A crank turns on a fixed 60 mm shaft in two 32012 tapered roller bearings, set back to back. Something has to hold their inner rings apart so that the locknut can be drawn fully tight and still leave the right preload.

Along the shaft, from the seat of its flange, the first inner ring ends at 56 mm and the second begins at 111 mm. Those are nominal figures: seats and bearings vary, and the fitter measures the true gap for every crank. The preload wanted is 0.03 mm. The crank's bore round this space is 88 mm and turns; the part stands still with the shaft. It meets the small ends of the inner rings, where it may be 67 mm across at most to clear the roller cages. It sits in grease, and must slide on by hand. One per robot, 300 robots a year.

A plain sleeve is enough, provided that its length can be matched to each pair of bearings. It is drawn at its nominal 55 mm, but turned from C45 to 56 mm, so that there is always something to grind. Then it is ground 0.03 mm shorter than the measured gap, and its edges are broken again. The nut closes that difference, and it becomes the preload.

The bore is 60.1 mm, so the sleeve slides on by hand but stays centred. The outside is 67 mm, which leaves 10.5 mm all round to the turning crank. That is the most that the bearings allow: at 69 mm the sleeve would be 2 mm over, and could rub on their cages.

The wall of about 3.5 mm gives a cross-section of 690 mm². Every 10 kN of clamping force then shortens the sleeve by only 4 µm, about an eighth of the preload. A much thinner wall would make the setting depend on how hard the nut is pulled. The sleeve has no coating, because that would change the ground length.

CAD program (build123d, mm):

```python
"""Crank shim."""

import math
from build123d import *

def lengthened(steps, beyond, by):
    """The steps of a round piece, with all that lies beyond that z moved on."""
    return (steps[0], *[[(d, z + by * (z > beyond)) for d, z in wall] for wall in steps[1:]])


LEAD_IN = 0.5
PLAY = 0.04
CRANK_EXTRA = 30  # the crank's hub is this much longer than the robot's other hub, for which HUB_BEARING_Z, STUB and HUB_SHIM are given
HUB_SEAL = (72, 95, 10)
HUB_BEARING_Z = (33, 81)
STUB_FLANGE = 18
STUB_PILOT = 50
STUB = (-4, [(STUB_PILOT - PLAY, 0), (130, STUB_FLANGE), (HUB_SEAL[0], 33), (60, 101), (57, 105), (60, 121)], [(32, 121)])
HUB_SHIM = (56, [(67, HUB_BEARING_Z[1])], [(60.1, HUB_BEARING_Z[1])])  # 67 is the most that clears the cages of a 32012
CRANK_STUB, CRANK_SHIM = [lengthened(steps, HUB_SHIM[0], CRANK_EXTRA) for steps in (STUB, HUB_SHIM)]


def outline(corners):
    """A polygon through (x, y) or (x, y, corner radius)."""
    points = [c[:2] for c in corners]
    clockwise = sum(a[0] * b[1] - a[1] * b[0] for a, b in zip(points, points[1:] + points[:1])) < 0
    with BuildSketch() as shape:
        Polygon(*(points[::-1] if clockwise else points), align=None)
        for x, y, *radius in corners:
            if any(radius):
                fillet(shape.vertices().sort_by_distance((x, y))[0], radius[0])
    return shape.sketch


def stepped(start, steps, inside=False, lead=LEAD_IN):
    """The (radius, z) line of the steps (diameter, end), with a lead-in on every edge that stands out, but for screw holes."""
    way, points = -1 if inside else 1, []
    for k, (d, end) in enumerate(steps):
        r = d / 2
        for z, along, other in ((start, 1, k - 1), (end, -1, k + 1)):
            drop = way * (r - steps[other][0] / 2) if 0 <= other < len(steps) else math.inf
            points += [(r - way * lead, z), (r, z + along * lead)][::along] if d > 14 * inside and drop > 2 * lead else [(r, z)]
        start = end
    return points


def turned(start, outside, inside):
    """Half section of a round piece about Z."""
    bore = [p for p in stepped(start, inside or [(0, outside[-1][1])], inside=True)]
    return Plane.XZ * outline(stepped(start, outside) + bore[::-1])


steps = CRANK_SHIM

with BuildPart() as piece:
    revolve(turned(*steps), Axis.Z)

result = piece.part
```
